Between a motor controller's circuit board and its die-cast aluminium tray we need a layer that passes heat but no current. The board works at 72 V, and its power transistors shed their heat through its underside.

Origin at the board's middle. The board is 166 × 104 mm, held by four M3 screws at (±78, ±28). Soldered leads stick out below it into pockets in the tray, given as length × width at (x, y):
- 11 × 11 at (−75, −44), (−66, 12), (−32, −4), (−2, −4) and (28, −4)
- 108 × 14 at (14, −41)
- 144 × 6 at (−4, 47)

Resin is poured over the board afterwards. The assembly vibrates and runs from frost to hot. Quantity: 2,000 a year.

Heat wants a thin layer; insulation and an uneven casting want a soft, unbroken one. A 0.5 mm sheet of ceramic-filled silicone on glass cloth answers both. The silicone yields to small unevenness, and the cloth keeps the sheet from being squeezed through or torn at the screws.

It is die-cut to the board's full outline, with four 3.2 mm screw holes.

The leads need openings, but a live joint must not face a bare metal edge. Each opening is therefore 1 mm smaller per side than its pocket, so the pad laps over the pocket's rim: 9 × 9 mm over the 11 × 11 pockets, for example. About 150 cm² of the board's 173 cm² still rests on the pad.

The part in CadQuery (millimetres):

```python
"""Thermal pad."""

import cadquery as cq

BOARD = (166, 104, 1.6)
BOARD_HOLES = [(x, y) for x in (-78, 78) for y in (-28, 28)]
PAD_T = 0.5
SUPPLY_PADS, PHASE_PADS, CAPACITORS = [(-75, -44), (-66, 12)], [(x, -4) for x in (-32, -2, 28)], [(x, -41) for x in range(-36, 65, 20)]
SENSE_PAD = (-26, 47)
LEAD_POCKETS = [(11, 11, *at) for at in SUPPLY_PADS + PHASE_PADS] + [(108, 14, 14, CAPACITORS[0][1]), (144, 6, -4, SENSE_PAD[1])]  # length, width, x, y


def holed_rectangle(size, holes, thickness, d=3.2):
    return (
        cq.Workplane("XY")
        .rect(*size[:2])
        .extrude(thickness)
        .edges("|Z")
        .fillet(2)
        .faces(">Z")
        .workplane(origin=(0, 0, 0))
        .pushPoints(holes)
        .hole(d)
    )


pad = holed_rectangle(BOARD, BOARD_HOLES, PAD_T)
for length, width, x, y in LEAD_POCKETS:
    pad = pad.cut(cq.Workplane("XY").center(x, y).rect(length - 2, width - 2).extrude(PAD_T))

result = pad
```
